A 22 mm gearmotor inside a robot's hand tube turns the gripper, and this part, 40 a year, holds the motor against its peak torque of 5 Nm. Heights count from the motor's face and angles from one of its screws: the motor has a 10 mm pilot 2 mm high, a 6 mm shaft and two M2 threads on a 17 mm circle at 0° and 180°, and a coupling on the shaft begins at 11 mm. Around it lie a sleeve with a 25 mm bore and the tube, 30 mm outside, both drilled for M3 at 6.5 mm height, at 90° and 270°; two thin wires must pass lengthwise at 225°, 12 mm from the axis, and the place is dry.

A turned ring fills the space between pilot and sleeve: 24.95 mm outside, 10 mm bore, and 10 mm long, which stays 1 mm clear of the coupling.

The M2 screws go in from the front. Their heads sit in 4.1 mm counterbores, 7 mm deep, which leave a 3 mm web to clamp. The M3 threads run across the ring at 6.5 mm height and have 7.5 mm of metal between rim and bore. At 5 Nm each M3 screw carries 5 / 0.025 = 200 N and each M2 screw 5 / 0.017 = 294 N, so 6061 does, and it needs no coating in a dry tube.

For the wires I cut a 7 mm round notch through the rim at 225°. That is midway between two screws, and at least 3 mm of metal remains to either.

The part in build123d (millimetres):

```python
"""Roll mount."""

from math import cos, radians, sin
from build123d import *

ROLL_MOUNT_L = 10
ROLL_SCREW_Z = 6.5
ROLL_BORE = 25
CUT = Mode.SUBTRACT
HANG = (Align.CENTER, Align.CENTER, Align.MAX)
CENTRE = [(0, 0)]


def polar(r, angle, about=(0, 0)):
    return about[0] + r * cos(radians(angle)), about[1] + r * sin(radians(angle))


def ring_of(count, r, start=0, about=(0, 0)):
    return [polar(r, start + 360 * k / count, about) for k in range(count)]


HAND_MOTOR_SCREWS = ring_of(2, 8.5)
ROLL_SCREWS = (90, 270)


def mouths(start, end, at=CENTRE, axis="z"):
    """Places at `start` that look away from `end`. axis: x, y, z, or an angle for a radial line (at: across, z)."""
    if isinstance(axis, str):
        way, u, v = {"x": ((1, 0, 0), (0, 1, 0), (0, 0, 1)), "y": ((0, 1, 0), (1, 0, 0), (0, 0, 1)), "z": ((0, 0, 1), (1, 0, 0), (0, 1, 0))}[axis]
    else:
        way, u, v = polar(1, axis), polar(1, axis + 90), (0, 0, 1)
    way, u, v = Vector(way), Vector(u), Vector(v)
    return [Plane(way * start + u * a + v * b, u, way if start > end else -way).location for a, b in at]


def rod(d, start, end, at=CENTRE, axis="z", mode=Mode.ADD):
    with Locations(*mouths(start, end, at, axis)):
        Cylinder(d / 2, abs(end - start), align=HANG, mode=mode)


def hole(d, start, end, at=CENTRE, axis="z"):
    rod(d, start, end, at, axis, CUT)


def outline(*points, mode=Mode.ADD):
    turn = sum(a[0] * b[1] - a[1] * b[0] for a, b in zip(points, points[1:] + points[:1]))
    Polygon(*(points if turn > 0 else points[::-1]), align=None, mode=mode)


def turned(*steps, inside=(), start=0, edge=0.4):
    """Revolves about z. A step is (diameter, up to z), or ((from, to diameter), z) for a cone. Square edges get a lead-in."""
    def side(rows):
        points, z0 = [], start
        for d, z1 in rows:
            d0, d1 = d if isinstance(d, tuple) else (d, d)
            points += [(d0 / 2, z0), (d1 / 2, z1)]
            z0 = z1
        return list(dict.fromkeys(points))
    corners, profile = side(steps) + side(inside or [(0, steps[-1][1])])[::-1], []
    for k, here in enumerate(corners):
        a, b = Vector(corners[k - 1]) - Vector(here), Vector(corners[(k + 1) % len(corners)]) - Vector(here)
        square = here[0] > 0 and abs(a.dot(b)) < 1e-6 and a.cross(b).Z < 0 and min(a.length, b.length) > 2.2 * edge > 0
        profile += [tuple(Vector(here) + v.normalized() * edge)[:2] for v in (a, b)] if square else [here]
    with BuildSketch(Plane.XZ) as section:
        outline(*profile)
    revolve(section.sketch, Axis.Z)


with BuildPart() as mount:
    turned((ROLL_BORE - 0.05, ROLL_MOUNT_L), inside=[(10, ROLL_MOUNT_L)])
    hole(2.3, ROLL_MOUNT_L, 0, HAND_MOTOR_SCREWS)
    hole(4.1, ROLL_MOUNT_L, 3, HAND_MOTOR_SCREWS)
    hole(7, ROLL_MOUNT_L, 0, [polar(ROLL_BORE / 2 - 0.4, 225)])
    for a in ROLL_SCREWS:
        hole(3, ROLL_BORE / 2, 0, [(0, ROLL_SCREW_Z)], a)

result = mount.part
```
